Each motor pod of a spraying drone carries a green signal lamp underneath, at its outer edge, so that people on the ground can see the aircraft. This part covers the lamp and lets its light out. With six per aircraft, 2,400 are needed a year.

Datum: the rotor's axis on the pod's flat underside, x outward along the arm.
- The flat reaches to 42.1 mm radius. A round pad takes up the middle to 19.1 mm.
- Screw wells and a drain lie beside the lamp: stay within y = ±25.
- The lamp board, 1.6 mm thick, lies on the flat from x = 22.1 to 39.9, within y = ±21.9. The LEDs need 5 mm below it.
- The pod has M3 threads at x = 28.5, y = ±16. The board has 3.2 mm holes there, and must be held down too.
- Expect spray, hose water, sunlight and knocks from crops and hands.

Knocks and the need for light to pass lead me to polycarbonate, and 2,400 a year justify an injection mould. Sunlight yellows the plain grade and makes it brittle, so I choose a UV-stabilised one. Solvents in some sprays crack polycarbonate that is under stress, as it is at the screws. Before the mould is cut, bent samples must therefore be wetted with the sprays in use. The lens is tinted green throughout.

It is a D-shaped cup. Its curved side follows the pod at 42 mm radius, its straight side lies at x = 20, and it is 48 mm wide, so it uses the free flat without touching pad or wells. The light shows to the side as well as downward.

The cup is 9 mm deep with a 1.6 mm wall. Less the wall and the board, this leaves 5.8 mm for the LEDs. Sides and core have 2 degrees of draft, and the outer edge is rounded to 2 mm so that it doesn't catch.

Two bosses inside carry the M3 screws. They end 1.6 mm short of the rim, which is the board's thickness, so the same screws clamp lens and board. The rim lies flat on the pod and is sealed there with neutral silicone. The screws' holes, 3.4 to 3.6 mm wide, would still let hose water in past the heads, so a ring of the same silicone goes under each head before its screw is tightened. I choose an alkoxy-curing silicone: the oxime kind, also sold as neutral, can crack polycarbonate that is under stress.

The part in build123d (millimetres):

```python
"""Lamp lens, of UV-stabilised polycarbonate. Alkoxy-curing silicone seals its rim and its screws' heads."""

from build123d import *

CLEAR = {3: 3.4, 4: 4.5, 5: 5.5, 6: 6.6}  # clearance holes
LAMP_FROM, LAMP_R, LAMP_W, LAMP_H, LAMP_WALL, LAMP_BOARD_T = 20, 42, 48, 9, 1.6, 1.6
LAMP_SCREWS = [(28.5, -16), (28.5, 16)]
DOWN = (Align.CENTER, Align.CENTER, Align.MAX)


def lamp_outline(inset):
    with BuildSketch() as sketch:
        Circle(LAMP_R - inset)
        with Locations((LAMP_FROM + inset, 0)):
            Rectangle(LAMP_R, LAMP_W - 2 * inset, align=(Align.MIN, Align.CENTER), mode=Mode.INTERSECT)
        fillet(sketch.vertices().filter_by(lambda v: abs(v.Y) > 1), 4 - inset)
    return sketch.sketch


def lens_room():
    with BuildPart() as room:
        extrude(lamp_outline(LAMP_WALL), amount=LAMP_WALL - LAMP_H, taper=2)
        fillet(room.edges().group_by(Axis.Z)[0], 0.6)
    return room.part


def lens_holes():
    with BuildPart() as pins:
        with Locations(*[(x, y, -LAMP_BOARD_T) for x, y in LAMP_SCREWS]):
            Cone(CLEAR[3] / 2 + 0.1, CLEAR[3] / 2, LAMP_H - LAMP_BOARD_T, align=DOWN)
    return pins.part


with BuildPart() as part:
    extrude(lamp_outline(0), amount=-LAMP_H, taper=2)
    fillet(part.edges().group_by(Axis.Z)[0], 2)
    add(lens_room(), mode=Mode.SUBTRACT)
    with Locations(*[(x, y, -LAMP_BOARD_T) for x, y in LAMP_SCREWS]):
        Cone(3.3, 3.1, LAMP_H - LAMP_BOARD_T - 1, align=DOWN)
    fillet(part.edges(Select.NEW), 0.6)
    add(lens_holes(), mode=Mode.SUBTRACT)

result = part.part
```
